The upright guide of a cutting head's lift stands on the front of a carriage. Datum: its foot, back face, middle; x forward, y across, z up.

- The carriage's 8 mm front plate backs it from z 23 to 260, with M8 threads at z 50, 110, 170, 230 and 8 mm pins at z 80 and 200, all at y 0.
- It must be set plumb before it is pinned.
- Two profile rails, 15 mm wide and 460 mm long, start at the foot on the front face, y ±24. M4 screws every 60 mm, the first at z 20.
- A stop plate behind its top has M8 threads at y ±30, z 492 and 572.
- Cable holder, M5, on the -y edge at x 8, z 10.
- Driven against the stop, the lift pushes up with 2,160 N at x -9 and pulls forward with 500 N at z 425.
- Wet air. Three a year.

The rails need one flat, stiff face, so this is solid bar: S235, 85 x 20 x 590 mm, sawn, faced on both sides, drilled and zinc plated. A folded section would be lighter but would have to be milled flat after folding.

The stop load pulls the column off the carriage plate, so it stands free above the top carriage screw. There, at z 230, the load bends it by 500 x 195 + 2,160 x 19 = 138,500 N mm. Less the 15 mm recess for the screw's head, that is 138,500 / (70 x 20² / 6) = 30 N/mm². Both loads together move it forward by about 0.17 mm at z 425, and stiffness is what the 20 mm is for.

The four carriage screws sit on the centre line, in the 33 mm gap between the rails. Their heads, and those of the stop plate's screws, sink 9 mm into the front. The pin holes are drilled and reamed through column and carriage together, once the column is plumb.

The model, in build123d:

```python
"""Column."""

from math import hypot, radians, tan
from build123d import *

UP = (0, 0, 1)
LEFT = (-1, 0, 0)
RIGHT = (1, 0, 0)
NEAR = (0, -1, 0)
FAR = (0, 1, 0)
BOTH = (-1, 1)
PITCH = {3: 0.5, 4: 0.7, 5: 0.8, 6: 1, 8: 1.25, 10: 1.5, 12: 1.75}
CLEAR = {3: 3.4, 4: 4.5, 5: 5.5, 6: 6.6, 8: 9, 10: 11}
COUNTERBORE = {4: (8, 4.5), 5: (10, 5.5), 6: (11, 6.5), 8: (15, 9)}  # for ISO 4762: across, deep
LEAD_IN = 0.5  # chamfer at the mouth of a seat
EDGE_BREAK = 0.3
DOWEL_GRIP = 7.98
COLUMN_W = 85
COLUMN_T = 20
COLUMN_L = 590
COLUMN_SCREWS, COLUMN_DOWELS = (50, 110, 170, 230), (80, 200)
HOLDFAST_Z = 14
Z_STOP_SCREW_Y = 30
Z_STOP_SCREWS = (492, 572)
Z_RAIL_Y = 24
Z_RAIL_SCREWS = [20 + 60 * k for k in range(8)]


def at(x=0, y=0, z=0, way=UP):
    """A place whose z axis points that way: a screw's head, or a hole's mouth, looks along it."""
    return Location(Plane((x, y, z), x_dir=FAR if way in (LEFT, RIGHT) else RIGHT, z_dir=way))


def outline(points, plane=Plane.XY):
    """A face through points (u, v), or (u, v, r) where the corner is rounded."""
    face = Face(Wire.make_polygon([p[:2] for p in points]))
    for u, v, r in (p for p in points if len(p) == 3):
        face = face.fillet_2d(r, [min(face.vertices(), key=lambda c: hypot(c.X - u, c.Y - v))])
    return plane * (face if face.normal_at().Z > 0 else -face)


def block(x, y, z, mode=Mode.ADD):
    with Locations((min(x), min(y), min(z))):
        Box(abs(x[1] - x[0]), abs(y[1] - y[0]), abs(z[1] - z[0]), align=Align.MIN, mode=mode)


def cut(places, profile):
    with Locations(*[p if isinstance(p, Location) else at(*p) for p in places]):
        add(Solid.revolve(outline([(0, 0), *profile], Plane.XZ), 360, Axis.Z), mode=Mode.SUBTRACT)


def seat(places, d, depth):
    """A reamed or bored hole with its lead-in."""
    cut(places, [(d / 2 + LEAD_IN, 0), (d / 2, -LEAD_IN), (d / 2, -depth), (0, -depth)])


def blind_thread(m, depth):
    """Radius and depth along a tapped hole: the drill goes three pitches deeper, and ends in its point."""
    core, end = (m - PITCH[m]) / 2, depth + 3 * PITCH[m]
    return [(m / 2, 0), (m / 2, -depth), (core, -depth), (core, -end), (0, -end - core * tan(radians(31)))]


def tap_blind(places, m, depth):
    cut(places, blind_thread(m, depth))


def counterbore(places, m, depth, sunk=None):
    d, sunk = COUNTERBORE[m][0], sunk or COUNTERBORE[m][1]
    cut(places, [(d / 2, 0), (d / 2, -sunk), (CLEAR[m] / 2, -sunk), (CLEAR[m] / 2, -depth), (0, -depth)])


Z_STOP_HOLES = [(s * Z_STOP_SCREW_Y, z) for s in BOTH for z in Z_STOP_SCREWS]
HOLDFAST_SEAT = at(COLUMN_T / 2 - 2, -COLUMN_W / 2, HOLDFAST_Z - 4, NEAR)

with BuildPart() as p:
    block((0, COLUMN_T), (-COLUMN_W / 2, COLUMN_W / 2), (0, COLUMN_L))
    chamfer(p.faces().filter_by(Axis.Z).edges(), EDGE_BREAK)
    counterbore([at(COLUMN_T, y, z, RIGHT) for y, z in [(0, z) for z in COLUMN_SCREWS] + Z_STOP_HOLES], 8, COLUMN_T)
    seat([at(COLUMN_T, 0, z, RIGHT) for z in COLUMN_DOWELS], DOWEL_GRIP, COLUMN_T)  # drilled and reamed together with the carriage's front plate, with the column set plumb
    tap_blind([at(COLUMN_T, s * Z_RAIL_Y, z, RIGHT) for s in BOTH for z in Z_RAIL_SCREWS], 4, 12)
    tap_blind([HOLDFAST_SEAT], 5, 8)

result = p.part
```
